Pilots fix an action camera to the nose of their quadcopter with this piece. It takes a 160 g camera, which presses down with 15 N in a full climb, and should cushion it in a crash.

- It lies on the flat top plate. Datum: stack centre, nose towards -y, mm.
- M3 screws into standoffs at (±12.6, -68.5) and (±12, -29.2).
- The plate's nose is forked. Keep its notch open for the lens below: back corners (±7.4, -58.8) R6.5, sides running to (±9, -72). The plate's outer edge is at x ±15.6.
- A battery pad begins behind a line from (0, -32.4), where its tip is rounded R2.5, to (±10.3, -24.4).
- Camera foot: two fingers about 3 thick, 6.2 apart centre to centre, under 8 in radius about an M5 bolt. The M5 nut, 8 across flats, must be held while the bolt is turned by hand.
- The tilt must stay put by friction.

Build 5,000 a year.

Cushioning and friction both ask for a soft material, so the mount is moulded in TPU.

The base is 4.4 mm thick, follows the fork and takes all four screws in 3.4 mm holes. Three prongs rise from a flared foot. The bolt's axis is 9 mm above the base, and the gaps are cut to an 8 mm radius, so the fingers swing with 1 mm of plastic left above the base's top face.

The gaps are 3.2 mm wide and parallel, with no draft, so that the prongs close flat on the fingers. The middle prong is 3 mm thick and the left one 4.6 mm. The right one grows to 6.2 mm at a boss with a hexagon pocket 7.9 mm across flats and 4 mm deep. That is 0.1 mm under the nut, so the pocket grips it, and 2.2 mm of plastic remains beneath.

Side slides form the bore and pocket. The prongs overhang their waist by 2 mm at the back, which a mould opening upwards can't release, so the slides form that too. Four pockets 3 mm deep core the thick base under the prongs, leaving ribs of 2.4 mm.

The part in build123d (millimetres):

```python
"""Camera mount."""

import math
from build123d import *

SOFT_HOLE = 3.4
DRAFT = 1.5  # degrees, on the moulded pieces
CAMERA_WIDTHS, CAMERA_PLAY = (19, 20), 0.1
POST_D = 5
NOSE_POST = ((max(CAMERA_WIDTHS) + POST_D) / 2 + CAMERA_PLAY, -68.5)
CAGE_POST = (12, -29.2)
NOSE_FORK = [(0, -58.8, 0), (7.4, -58.8, 6.5), (9, -72, 3.1), (15.6, -72, 3.1)]
MOUNT_T, MOUNT_EDGE = 4.4, 0.9
MOUNT_OUTLINE = [*NOSE_FORK, (15.3, -25, 3.6), (9.8, -25, 3), (0, -32.8, 3)]
PRONG_Y, PRONG_RISE, PRONG_R, FINGER_R = -45.8, 9, 7, 8
PRONG_T, PRONG_GAP, PRONG_LEFT, PRONG_RIGHT = 3, 3.2, 9.3, -8
PRONG_EDGE = 1
PRONG_BORE, PRONG_NUT_AF, PRONG_NUT_DEPTH = 5.2, 7.9, 4  # the soft pocket grips a nut of 8 across flats
BOSS_H, BOSS_R, BOSS_FRONT = 2.9, 5.7, -54.5
FOOT_HALF, FOOT_FRONT, FOOT_REAR, FOOT_H, FOOT_CORNER = 11, -57.7, -37.5, 3.6, 2.5
MOUNT_CORE_W, MOUNT_CORE_L, MOUNT_CORE_DEPTH, MOUNT_CORE_R, MOUNT_RIB = 7, 7.5, 3, 1.5, 2.4
SIDES = (1, -1)


def whole(half):
    """The corners of a symmetric outline, from its half. A sharp corner on the centre line is a straight edge."""
    right = [c for c in half if c[0] or c[2:] != (0,)]
    return right + [(-c[0], *c[1:]) for c in reversed(half) if c[0]]


def rounded(corners):
    """A sketch through the corners, each rounded by its radius."""
    with BuildSketch() as sketch:
        with BuildLine():
            FilletPolyline(*[c[:2] for c in corners], radius=[c[2] for c in corners], close=True)
        make_face()
    return sketch.sketch


def pair(x, y):
    return [(side * x, y) for side in SIDES]


TALL_POSTS = pair(*NOSE_POST) + pair(*CAGE_POST)


def prong_lean(radius, front):
    """The slope of a prong's front, from its foot to the round top."""
    return math.atan2(PRONG_RISE, PRONG_Y - front) + math.asin(radius / math.hypot(PRONG_RISE, PRONG_Y - front))


def prong_profile(radius, front):
    """A prong from the side: a round top, a sloping front and a waist behind."""
    axis_z, lean, waist = MOUNT_T + PRONG_RISE, prong_lean(radius, front), radius / math.sqrt(2)
    touch = (PRONG_Y - radius * math.sin(lean), axis_z + radius * math.cos(lean))
    with BuildSketch() as sketch:
        with BuildLine():
            Polyline(touch, (front, MOUNT_T), (PRONG_Y + waist, MOUNT_T), (PRONG_Y + waist, axis_z - waist))
            ThreePointArc((PRONG_Y + waist, axis_z - waist), (PRONG_Y, axis_z + radius), touch)
        make_face()
    return sketch.sketch


axis_z, lean = MOUNT_T + PRONG_RISE, prong_lean(PRONG_R, FOOT_FRONT)
with BuildPart() as part:
    extrude(rounded(whole(MOUNT_OUTLINE)), MOUNT_T, dir=(0, 0, 1), taper=DRAFT)
    fillet(part.faces().sort_by(Axis.Z)[-1].edges(), MOUNT_EDGE)
    # Prong block, with a bevelled edge on the left and a taper to the nut boss on the right
    for x, radius, front in ((PRONG_LEFT, PRONG_R - PRONG_EDGE, FOOT_FRONT + PRONG_EDGE), (PRONG_LEFT - PRONG_EDGE, PRONG_R, FOOT_FRONT),
                             (PRONG_RIGHT, PRONG_R, FOOT_FRONT), (PRONG_RIGHT - BOSS_H, BOSS_R, BOSS_FRONT)):
        with BuildSketch(Plane.YZ.offset(x)):
            add(prong_profile(radius, front))
    loft(ruled=True)
    # Flared foot, its front corners cut back
    for z, left, right, front, rear, corner in ((0, FOOT_HALF, -FOOT_HALF, FOOT_FRONT, FOOT_REAR, FOOT_CORNER),
                                                (FOOT_H, PRONG_LEFT, PRONG_RIGHT, FOOT_FRONT + FOOT_H / math.tan(lean), FOOT_REAR - FOOT_H, PRONG_EDGE)):
        with BuildSketch(Plane.XY.offset(MOUNT_T + z)) as foot:
            with Locations(((left + right) / 2, (front + rear) / 2)):
                Rectangle(left - right, rear - front)
            chamfer(foot.vertices().group_by(Axis.Y)[0], corner)
    loft(ruled=True)
    # Pocket for the M5 nut
    with BuildSketch(Plane.YZ.offset(PRONG_RIGHT - BOSS_H) * Pos(PRONG_Y, axis_z)):
        RegularPolygon(PRONG_NUT_AF / 2, 6, major_radius=False)
    extrude(amount=PRONG_NUT_DEPTH, mode=Mode.SUBTRACT)
    # The base is cored out under the prongs, leaving a cross of ribs
    for pocket in GridLocations(MOUNT_CORE_W + MOUNT_RIB, MOUNT_CORE_L + MOUNT_RIB, 2, 2).local_locations:
        for z in (0, MOUNT_CORE_DEPTH):
            inset = z * math.tan(math.radians(DRAFT))
            with BuildSketch(Pos(0, (FOOT_FRONT + FOOT_REAR) / 2, z) * pocket):
                RectangleRounded(MOUNT_CORE_W - 2 * inset, MOUNT_CORE_L - 2 * inset, MOUNT_CORE_R - inset)
        loft(ruled=True, mode=Mode.SUBTRACT)
    # Gaps for the camera's two fingers, parallel so that they grip, and the bolt's bore
    with Locations(*[(side * (PRONG_T + PRONG_GAP) / 2, PRONG_Y, axis_z) for side in SIDES]):
        Cylinder(FINGER_R, PRONG_GAP, rotation=(0, 90, 0), mode=Mode.SUBTRACT)
    with Locations((0, PRONG_Y, axis_z)):
        Cylinder(PRONG_BORE / 2, 3 * FOOT_HALF, rotation=(0, 90, 0), mode=Mode.SUBTRACT)
    with Locations(*TALL_POSTS):
        Hole(SOFT_HOLE / 2)

result = part.part
```
